The lid of a lectern box is a shallow frame under a 3 mm top plate, and this rail is the frame's free edge, which rests on the box's 10 mm wide rim when shut. When the lid is propped up, two support arms 4 mm thick push outward against the rail's inner face, each with up to 10 N, centred 139.5 mm either side of the rail's middle and 3 mm above its lower edge. The side rails are 20 mm high and 10 mm thick, with 45° ends that meet this rail at the frame's outer corners, 306 mm apart. Indoor use, 30 to 70 % humidity, 2,000 a year.

This rail is a stop as well as a frame member, so its inner face must be flat and square to the top plate where the arms touch. A strip of 10 mm plywood, ripped to 20 mm and mitred at 45°, gives that. It is 306 mm long outside and 286 mm inside.

The arms push only 3.5 mm from the inner corners, so their 10 N passes almost directly into the mitres and side rails, and the rail hardly bends. Plywood also keeps its length as humidity changes, which lets the top plate be glued along the whole rail.

Both lower edges are bevelled 1 mm. The inner bevel leads an arm in if it stands slightly too far forward, and it ends 2 mm below the line where the arms bear.

CAD program (CadQuery, mm):

```python
"""Front rail."""

import math

import cadquery as cq

BOX_L = 306
WALL_T = 10
RAIL_H = 20
MITRE = 45
RIM_BEVEL = 1  # both edges of each rim, where box and lid meet


def mitred_strip(length, height, rim):
    """Along x, the outer face at y = 0 and the inner at y = WALL_T, bevelled at z = rim."""
    outer = length / 2
    inner = outer - WALL_T / math.tan(math.radians(MITRE))
    return (
        cq.Workplane("XY")
        .polyline([(-outer, 0), (outer, 0), (inner, WALL_T), (-inner, WALL_T)])
        .close()
        .extrude(height)
        .edges("|X")
        .filter(lambda e: abs(e.Center().z - rim) < 1e-4)
        .chamfer(RIM_BEVEL)
    )


RAIL = (RAIL_H, 0)
FRONT_RAIL = BOX_L, *RAIL

result = mitred_strip(*FRONT_RAIL)
```
